The rear cover of a servo motor closes over its encoder and carries both connectors. Datum: the motor's axis, y up, z rearward from the cover's rim.

- Bracket: 0.8 mm ahead of the rim, with a 1 mm gasket between; its 50.7 mm deck reaches z = 1.2. Four M2.5 x 20 screws at (15.6, 26.2) and every 90 degrees.
- Encoder parts reach z = 18.2, and y = 15.1 at their flat top.
- Power socket on top: flange 16.8 x 12.2 x 1.2 mm, seated at y = 32.7, centred at x = -8.1, z = 7.6. Its 14 x 2.9 mm tail passes inside at z = 7.9. Two 1.7 mm tapping screws; gasket gap 1.2 mm.
- Encoder socket on the rear: shell 12 x 6.4 mm at y = 8.5; two 2 mm tapping screws at x = ±13; gasket gap 1.2 mm.
- 200 V contacts at y = 19.3, in a carrier that reaches down to y = 17.5, must be separated from the encoder. The earth contact's foot crosses between the two on the deck, up to z = 1.8.
- Within 60 mm square, except the power socket and its seat; clear of 8.5 mm screw heads at (±24.75, ±24.75).
- IP65. 60,000 a year.

Pedestal, grooves, screw bosses and an insulating wall come out of one mould, so the cover is glass-filled PBT, flame-rated V0. It is 22.2 mm long. The 2 mm end wall leaves 2 mm over the encoder for its leads.

Inside, a 51 mm round room clears the deck. Bays behind the four flats keep the side walls near 2 mm, which limits sink marks. A 1.4 mm wall at y = 16.2 separates the 200 V contacts from the encoder.

Stops 5.4 mm wide stand 0.8 mm proud of the rim round the cover screws. They carry the clamping force and leave the gasket a fixed squeeze. The screw heads sit in open corner recesses 6.5 mm deep.

On top, a 19.5 x 14.6 mm pedestal sinks the power socket's flange flush. Each socket has a gasket groove 1.2 mm deep. Thickened seats behind the end wall give the encoder socket's screws their bite. Only the pedestal needs a slide.

CAD program (build123d, mm):

```python
"""Cover."""

import math
from build123d import *

SIDE = 60
LOBE, CHANNEL_R = 19.3, 5.4
NECK, FRAME_L, HOUSING_L, BRACKET_L, BODY_L = 10.5, 51, 8.5, 5.5, 98.5
COVER_R = 2.5
COVER_INSET = 0.35
LOBE_HOLE = (26.2, 15.6)
MOULD_DRAFT = 0.6
GASKET_GAP = 0.8
COVER_TOP = SIDE / 2 - COVER_INSET
AT_FRAME = NECK
AT_HOUSING = AT_FRAME + FRAME_L
AT_BRACKET = AT_HOUSING + HOUSING_L
AT_GASKET = AT_BRACKET + BRACKET_L
AT_COVER = AT_GASKET + GASKET_GAP
COVER_L = BODY_L - AT_COVER
DECK_H = 2
AT_DECK = AT_GASKET + DECK_H
COVER_DRAFT, COVER_EDGE_R, RECESS_AT, RECESS_DEPTH = 0.8, 0.8, (11.4, 22.6), 6.5
COVER_WALL, COVER_BORE, BAY_W, COVER_CORE_D = 2, 51, 19.2, 4.2
COVER_CLEAR = 3.3
STOP_D = 5.4
PEDESTAL_X, PEDESTAL_Z, PEDESTAL_W, PEDESTAL_L, PEDESTAL_TOP = -8.1, 7.6, 19.5, 14.6, 33.9
SOCKET_W = 16.8
SOCKET_L = 12.2
SOCKET_T = 1.2
SOCKET_SCREWS, SOCKET_SCREW_D, SOCKET_SCREW_L = ((6.2, -4.1), (-6.2, 4.5)), 1.7, 5
PEDESTAL_EDGE_R = 0.4
WAY_Y = 0.3
TAIL_W = 14
TAIL_L = 2.9
TAIL_PLAY = 0.15
GROOVE_W = 1.35
SEAL_GAP = 1.2
SOCKET_SEAT = PEDESTAL_TOP - SOCKET_T
PEDESTAL_FLOOR = SOCKET_SEAT - SEAL_GAP
PORT_Y = 8.5
PORT_W = 12
PORT_H = 6.4
PORT_EARS = 26
EAR_W = 4.4
EAR_T = 1.3
PORT_PLAY = 0.1
PORT_GROOVE_W = 1.65
PORT_COLLAR = 2.8
PORT_SCREW_D = 2
PORT_SCREW_L = 5
WALL_Y, WALL_T, WALL_GAP = 16.2, 1.4, 1  # the cover's wall between the power bay and the encoder


def polar(radius, angle):
    return radius * math.cos(math.radians(angle)), radius * math.sin(math.radians(angle))


def turned(point, angle):
    """The point (x, y, ...) turned about the axis."""
    c, s = polar(1, angle)
    return point[0] * c - point[1] * s, point[0] * s + point[1] * c, *point[2:]


def level(z):
    return Plane.XY.offset(z)


def on_top(y):
    """A plane on the body's top, whose second coordinate is -z."""
    return Plane(origin=(0, y, 0), x_dir=(1, 0, 0), z_dir=(0, 1, 0))


QUARTERS = (0, 90, 180, 270)
BOLTS = [turned(LOBE_HOLE, a) for a in QUARTERS]
COVER_SCREWS = [turned(LOBE_HOLE[::-1], a) for a in QUARTERS]


def body_outline(z, corner, inset=0):
    """The cross-shaped section that neck, frame, housing, bracket and cover share."""
    with BuildSketch(level(z)) as sketch:
        Rectangle(SIDE - 2 * inset, 2 * (LOBE - inset))
        Rectangle(2 * (LOBE - inset), SIDE - 2 * inset)
        fillet([v for v in sketch.vertices() if max(abs(v.X), abs(v.Y)) > LOBE + 1], corner)
        fillet([v for v in sketch.vertices() if abs(abs(v.X) - abs(v.Y)) < 0.01], CHANNEL_R + inset)
    return sketch.sketch


def rounded_box(z, place, width, height, radius):
    with BuildSketch(level(z)) as sketch:
        with Locations(place):
            RectangleRounded(width, height, radius)
    return sketch.sketch


def circles(plane, places, diameter):
    with BuildSketch(plane) as sketch:
        with Locations(*places):
            Circle(diameter / 2)
    return sketch.sketch


def drafted(sketch, amount, angle, end_radius=0):
    """The sketch extruded, narrowing by the draft angle as it goes, and rounded at its far end."""
    with BuildPart() as solid:
        for face in sketch.faces():
            way = face.normal_at() * math.copysign(1, amount)
            prism = Solid.extrude(face, way * abs(amount))
            add(prism.draft([f for f in prism.faces() if abs(f.normal_at().dot(way)) < 0.01], Plane(face.center(), z_dir=way), angle))
        if end_radius:
            fillet(solid.edges().group_by(Axis((0, 0, 0), way))[-1], end_radius)
    return solid.part


def corner_notches(z, corner, radius):
    """Four notches that open the corner of every second lobe, from this inner corner outward."""
    with BuildSketch(level(z)) as sketch:
        for angle in QUARTERS:
            with Locations(turned((corner[0] + 6, corner[1] + 6), angle)):
                RectangleRounded(12, 12, radius)
    return sketch.sketch


def pedestal_places(points):
    """The socket's (x, y) as places on the cover's top."""
    return [(PEDESTAL_X - x, -PEDESTAL_Z - y) for x, y in points]


def pedestal_outline(y, width, length, radius):
    with BuildSketch(on_top(y)) as sketch:
        with Locations(*pedestal_places([(0, 0)])):
            RectangleRounded(width, length, radius)
    return sketch.sketch


def cover_room():
    """Round for the bracket's deck, with a bay behind each flat that keeps the wall even."""
    with BuildSketch() as mouth:
        Circle(COVER_BORE / 2)
        Rectangle(BAY_W, 2 * (COVER_TOP - COVER_WALL))
        Rectangle(2 * (COVER_TOP - COVER_WALL), BAY_W)
        fillet(mouth.vertices(), 1.3)
    return drafted(mouth.sketch, COVER_L - COVER_WALL, COVER_DRAFT, 0.8)


def round_tail(plane, place, margin):
    """The outline of the power socket's tail, this much larger all round."""
    with BuildSketch(plane) as sketch:
        with Locations(place):
            SlotOverall(TAIL_W + 2 * margin, TAIL_L + 2 * margin)
    return sketch.sketch


def round_port(z, place, margin):
    """The outline of the encoder socket's shell, this much larger all round."""
    return rounded_box(z, place, PORT_W + 2 * margin, PORT_H + 2 * margin, 0.6 + margin)


TAIL_AT = pedestal_places([(0, WAY_Y)])[0]


def pedestal_window():
    return drafted(round_tail(on_top(PEDESTAL_FLOOR), TAIL_AT, TAIL_PLAY), -12, MOULD_DRAFT)


PORT_HOLES = [(side * PORT_EARS / 2, PORT_Y) for side in (-1, 1)]
CORED_LOBES = [p for p in BOLTS if p[1] < LOBE]
SOCKET_LOBE, SOCKET_LOBE_CORES = (-15.2, 25.8), (4.6, 11)  # under the pedestal, cored from both ends
ROOF, WALL_FOOT = COVER_L - COVER_WALL, AT_DECK + WALL_GAP - AT_COVER
SOCKET_BITE, PORT_BITE = SOCKET_SCREW_L - SOCKET_T + 0.5, PORT_SCREW_L - EAR_T + 0.5

shoulder = COVER_L - RECESS_DEPTH
with BuildPart() as cover:
    add(drafted(body_outline(0, COVER_R, COVER_INSET), COVER_L, COVER_DRAFT))
    add(drafted(corner_notches(shoulder, RECESS_AT, 3.2), RECESS_DEPTH, -COVER_DRAFT), mode=Mode.SUBTRACT)
    fillet(cover.edges().group_by(Axis.Z)[-1], COVER_EDGE_R)
    add(drafted(pedestal_outline(COVER_TOP - 1.2, PEDESTAL_W, PEDESTAL_L, 1.8), PEDESTAL_TOP - COVER_TOP + 1.2, MOULD_DRAFT, PEDESTAL_EDGE_R))
    add(drafted(pedestal_outline(PEDESTAL_TOP, SOCKET_W + 0.4, SOCKET_L + 0.4, 0.8), -SOCKET_T, 1), mode=Mode.SUBTRACT)
    add(drafted(round_tail(on_top(SOCKET_SEAT), TAIL_AT, TAIL_PLAY + GROOVE_W), -SEAL_GAP, 1), mode=Mode.SUBTRACT)  # gasket's groove
    add(cover_room(), mode=Mode.SUBTRACT)
    add(pedestal_window(), mode=Mode.SUBTRACT)
    add(drafted(circles(on_top(SOCKET_SEAT), pedestal_places(SOCKET_SCREWS), 0.8 * SOCKET_SCREW_D), -SOCKET_BITE, MOULD_DRAFT), mode=Mode.SUBTRACT)
    add(drafted(circles(level(0), COVER_SCREWS, STOP_D), -GASKET_GAP, 1))  # the screws clamp on these stops, and not on the gasket
    add(drafted(circles(level(-GASKET_GAP), COVER_SCREWS, COVER_CLEAR), shoulder + GASKET_GAP, MOULD_DRAFT), mode=Mode.SUBTRACT)
    add(drafted(circles(level(0), [SOCKET_LOBE], COVER_CORE_D - 0.6), SOCKET_LOBE_CORES[0], COVER_DRAFT), mode=Mode.SUBTRACT)
    add(drafted(circles(level(COVER_L), [SOCKET_LOBE], COVER_CORE_D), -SOCKET_LOBE_CORES[1], COVER_DRAFT), mode=Mode.SUBTRACT)
    add(drafted(circles(level(0), CORED_LOBES, COVER_CORE_D), ROOF, COVER_DRAFT), mode=Mode.SUBTRACT)
    add(drafted(rounded_box(ROOF, (0, WALL_Y), 2 * math.sqrt((COVER_BORE / 2 + 1.5) ** 2 - WALL_Y ** 2), WALL_T, 0.3), WALL_FOOT - ROOF, 0.55))
    add(drafted(circles(level(ROOF), PORT_HOLES, EAR_W), COVER_WALL - PORT_BITE - 1.2, 1))  # the encoder socket's seat
    add(drafted(round_port(ROOF, (0, PORT_Y), PORT_COLLAR), -1, 1))
    add(drafted(circles(level(COVER_L), PORT_HOLES, 0.85 * PORT_SCREW_D), -PORT_BITE, MOULD_DRAFT), mode=Mode.SUBTRACT)
    add(drafted(round_port(COVER_L, (0, PORT_Y), PORT_PLAY + PORT_GROOVE_W), -SEAL_GAP, 1), mode=Mode.SUBTRACT)
    add(drafted(round_port(COVER_L, (0, PORT_Y), PORT_PLAY + 0.05), -COVER_WALL - 1, 1), mode=Mode.SUBTRACT)

result = cover.part
```
